Function: hold down the end of a thin steel sealing strip, 25 mm wide and 0.15 mm thick, on the flat end of a linear table.

Neighbours, measured from the strip's centre line and the surface under it:
- a 3 mm locating pin on the centre line, projecting 1.35 mm and passing through the strip;
- M3 threads 15 mm to each side, in line with the pin;
- the table's end, 4.5 mm beyond that line;
- a moving cap that passes overhead, with its underside 3.9 mm up, over a channel from 20 mm on one side to 23 mm on the other. Screw heads must fit under it too.

Use: undone each time the table is greased, so it must not take a permanent bend. Indoors, 4,000 a year.

Height decides most of this. Under the 3.9 mm ceiling the stack is 0.15 of strip, 1.2 of clamp and 1.65 of button head: 3.0 mm, which leaves 0.9 mm for the passing cap.

The screws lie outside the strip, so tightening them pulls the clamp's ends down by the strip's 0.15 mm. I use that on purpose: a flat piece of spring steel bends slightly, presses on the strip, and comes back flat when it is undone.

It is 39 × 9 mm with 1 mm corners. Half the width is 4.5 mm, so the outer edge is flush with the table's end. The middle hole is 3.2 mm over the 3 mm pin, whose top ends level with the clamp. The outer holes are 3.4 mm, 30 mm apart.

Laser cutting from hard strip needs no tool and no later heat treatment. Tumbling takes off the burrs, and blackening guards against rust.

The model, in build123d:

```python
"""Strip clamp. Its underside, at z = 0, lies on the strip, 0.15 above the table's surface."""

from build123d import *

CLEAR = {3: 3.4, 4: 4.5, 5: 5.5, 6: 6.6}
CLAMP_L, CLAMP_W, CLAMP_T, CLAMP_PITCH = 39, 9, 1.2, 30
PIN_HOLE = 3.2

# A spring, drawn flat: its screws draw the ends down by the strip's thickness, onto the table's end
with BuildPart() as clamp:
    with BuildSketch():
        RectangleRounded(CLAMP_L, CLAMP_W, 1)
        Circle(PIN_HOLE / 2, mode=Mode.SUBTRACT)
        with GridLocations(CLAMP_PITCH, 0, 2, 1):
            Circle(CLEAR[3] / 2, mode=Mode.SUBTRACT)
    extrude(amount=CLAMP_T)

result = clamp.part
```
